The shaft of a drone's rotor motor runs in a bore that is open at the motor's foot. A small cover has to close it and back up the lower bearing.

Depths are measured into the bore from the mounting face:
- The bore is 28 mm across. The outer ring of the lower bearing faces you at 6 mm, and with its seal covers everything outside 19.7 mm diameter.
- The shaft, 15 mm across, ends at 2.5 mm. A circlip of 18.8 mm outside diameter sits on it between 5 and 6 mm. Both turn at up to 3,080 rpm and must run free.
- A flat aluminium mount is screwed against the mounting face and closes the bore from outside.
- In flight the rotor pulls away from the cover. On landing its weight comes down through the bearing.
- Dust and spray must stay off the bearing.

Twenty thousand a year, fitted by hand.

The mount already closes the bore's mouth, so the cover needs no fixing of its own: it can be trapped between mount and bearing. I make it a cup exactly 6 mm high, injection-moulded in PA6-GF30.

Its rim touches the bearing between 24.8 and 27.7 mm diameter, which is on the standing outer ring alone. The wall is about 1.5 mm. Inside, the cup is 24.6 mm wide or more, so the 18.8 mm circlip turns with nearly 3 mm of room round its body and over 1 mm at its lugs.

The floor is 1.6 mm thick, and the shaft's end clears it by 0.9 mm. Outside, the cup measures 27.6 to 27.7 mm, a little smaller toward the mounting face. It drops into the 28 mm bore by hand, and the mount holds it when the motor is screwed down.

The model, in CadQuery:

```python
"""Bearing cover. The mounting face lies at z = 40, and depths into the bore run up from it."""

import cadquery as cq

MOUNT_TOP = 40
BEARING_D = 28
BEARING_Z = (46, 70)

z, r = MOUNT_TOP, BEARING_D / 2
result = (
    cq.Workplane("XZ")
    .polyline([(0, z), (r - 0.22, z), (r - 0.15, BEARING_Z[0]), (12.4, BEARING_Z[0]), (12.3, z + 1.6), (0, z + 1.6)])
    .close()
    .revolve(360, (0, 0, 0), (0, 1, 0))
)
```
